This shaft carries the rotor of a drone motor that hangs below its mount. Heights run down from the motor's mounting face. Two ball bearings with 6 mm bores sit between 4.3 and 9.3, and between 21.2 and 26.2; their inner rings are 8.9 across. The rotor's aluminium hub has a 7 mm bore from 27 to 33. Below it a propeller hub, 5 thick with a 7.1 bore, must be centred too. Magnets and propeller both fasten to the rotor, so no drive torque passes through the shaft. Lift pushes the rotor up with 42 N; at rest its weight hangs from the upper bearing over a 0.7 mm spring washer. Up to 4,500 rpm, outdoors. The shaft must slide by hand through both bearings at assembly. 80,000 a year.

Bearing fits and rust decide the material: 420 stainless, turned from bar, hardened, then ground on the two fitting diameters.

The journal is 5.99 mm, nominally 0.01 under the bearings' bores. It slides in by hand, so no pressing force goes through the balls, and the spring washer can still move the upper ring.

A collar 8.6 mm across fills the 0.8 mm between lower bearing and rotor hub. It stays inside the 8.9 ring. Lift of 42 N on the 19 mm² where it meets the hub, its smaller face, is only 2.2 MPa, and goes from hub to bearing without relying on the press fit.

Below the collar the seat is 7.03 mm, 0.03 tight in the rotor's hub. It runs on to 36, end chamfer included, so about 2 mm of it centre the propeller hub. At the top a 5 mm groove, between 2.85 and 3.6, takes a clip above the spring washer. The shaft is 35 mm long, with chamfered ends to start both fits.

The part in CadQuery (millimetres):

```python
"""Motor shaft. z = 0 is the motor's mounting face and z points up, so the brief's heights are negative here."""

import cadquery as cq

STATOR_H = 9
STATOR_Z = -16
SHAFT_D = 6
BEARING_LIP = 1.2
JOURNAL_D = SHAFT_D - 0.01
RECESS_Z = -5.5
POST_Z = STATOR_Z - STATOR_H
SHAFT_SEAT, SHAFT_COLLAR, SHAFT_GROOVE, SHAFT_TOP, SHAFT_END = 7, 8.6, 5, -1, -36
BELL_HUB_Z, WAVE_GAP, CLIP_T = -27, 0.7, 0.7
CLIP_Z = RECESS_Z + BEARING_LIP + WAVE_GAP


def turned(profile):
    """The profile (radius, height) revolved about z."""
    return cq.Workplane("XZ").polyline(profile).close().revolve(360, (0, 0), (0, 1))


r, seat, collar, groove = JOURNAL_D / 2, SHAFT_SEAT / 2 + 0.015, SHAFT_COLLAR / 2, SHAFT_GROOVE / 2  # 0.03 tight in the bell

result = turned([(0, SHAFT_TOP), (r - 0.4, SHAFT_TOP), (r, SHAFT_TOP - 0.4), (r, CLIP_Z + CLIP_T + 0.05), (groove, CLIP_Z + CLIP_T + 0.05),
                 (groove, CLIP_Z), (r, CLIP_Z), (r, POST_Z - BEARING_LIP), (collar, POST_Z - BEARING_LIP), (collar, BELL_HUB_Z),
                 (seat, BELL_HUB_Z), (seat, SHAFT_END + 0.8), (seat - 0.4, SHAFT_END), (0, SHAFT_END)])
```
